Pilots rock the battery connector loose after each flight, pushing up to 50 N sideways on the top of a drone's XT60 plug. The plug, 15.6 x 8.1 mm with two chamfered corners, stands 13.5 mm out of a 2 mm plate. Its two ears lie under the plate, with M2 threads 3.2 mm deep at 10.8 mm either side of the plug's centre. This part braces the plug from above and clamps the ears to the plate with M2 x 14 screws. A neighbouring fitting begins 6.7 mm ahead of the plug's centre, and the mating connector must still go fully home inside the plug's rim. Make 1,500 a year, for outdoor use.

A soft part would creep under the screws and let the plug rock, so this is moulded in PA6. It is a collar 9.3 mm high, which braces two thirds of the plug and leaves 4.2 mm free at the top. With the 2 mm plate, that height lets the 14 mm screws reach 2.7 mm into the ears.

The opening follows the plug's keyed outline. It has 0.25 mm of play at the foot and, through 0.6 degrees of draft, 0.15 at the top, where the push arrives. The long walls are 1.9 mm.

The worst push is across the short side: 50 x 13.5 / 6.2 = 109 N on two screws, or 26 MPa in each. The foot is 12.4 mm wide, which keeps at least 0.5 mm to the fitting in front. Rounded ears carry the screws, so the body itself stays short.

CAD program (FreeCAD, mm):

```python
"""Plug holder."""

import math
import FreeCAD as App
import Part
from FreeCAD import Vector

M2 = 2
CLEAR = {M2: 2.2}
DRAFT = 0.6
PLUG_SCREW = 10.8
PLUG_L = 15.6
PLUG_W = 8.1
HOLDER_H, HOLDER_L, HOLDER_W, HOLDER_EAR = 9.3, 20.4, 12.4, 2.4
SIDES = (1, -1)
LEAN = HOLDER_H * math.tan(math.radians(DRAFT))


def outline(arcs, inset, z):
    """A wire of arcs (x, y, radius, start, end) joined by lines, counterclockwise, moved in by inset."""
    curves = []
    for x, y, radius, start, end in arcs:
        # arcs that turn clockwise are hollow corners, which grow as the outline shrinks
        r = radius - inset if end > start else radius + inset
        angles = [math.radians(a) for a in (start, (start + end) / 2, end)]
        curves.append([Vector(x + r * math.cos(a), y + r * math.sin(a), z) for a in angles])
    edges = []
    for here, following in zip(curves, curves[1:] + curves[:1]):
        edges.append(Part.Arc(*here).toShape())
        edges.append(Part.LineSegment(here[2], following[0]).toShape())
    return Part.Wire(edges)


def drafted(arcs):
    """A solid of the holder's height that narrows upwards."""
    return Part.makeLoft([outline(arcs, 0, 0), outline(arcs, LEAN, HOLDER_H)], True, True)


def foot_sketch():
    """A rounded rectangle with a screw ear at each end."""
    corner, blend = 3, 0.5
    x, y = HOLDER_L / 2 - corner, HOLDER_W / 2 - corner
    bx, by = HOLDER_L / 2 + blend, HOLDER_EAR + blend
    return [
        (PLUG_SCREW, 0, HOLDER_EAR, -90, 90),
        (bx, by, blend, 270, 180),
        (x, y, corner, 0, 90),
        (-x, y, corner, 90, 180),
        (-bx, by, blend, 0, -90),
        (-PLUG_SCREW, 0, HOLDER_EAR, 90, 270),
        (-bx, -by, blend, 90, 0),
        (-x, -y, corner, 180, 270),
        (x, -y, corner, 270, 360),
        (bx, -by, blend, 180, 90),
    ]


def plug_sketch(grow):
    """The keyed outline of an XT60 plug."""
    x, y, key = PLUG_L / 2 + grow, PLUG_W / 2 + grow, 2.4 + 0.6 * grow
    r = 0.9
    back = key + r * math.tan(math.radians(22.5))
    return [
        (-x + r, -y + r, r, 180, 270),
        (x - back, -y + r, r, 270, 315),
        (x - r, -y + back, r, 315, 360),
        (x - r, y - back, r, 0, 45),
        (x - back, y - r, r, 45, 90),
        (-x + r, y - r, r, 90, 180),
    ]


holder = drafted(foot_sketch())
holder = holder.cut(drafted(plug_sketch(0.25)))
for side in SIDES:
    radius = CLEAR[M2] / 2
    holder = holder.cut(Part.makeCone(radius, radius + LEAN, HOLDER_H, Vector(side * PLUG_SCREW, 0, 0)))

result = holder
Part.show(result)
```
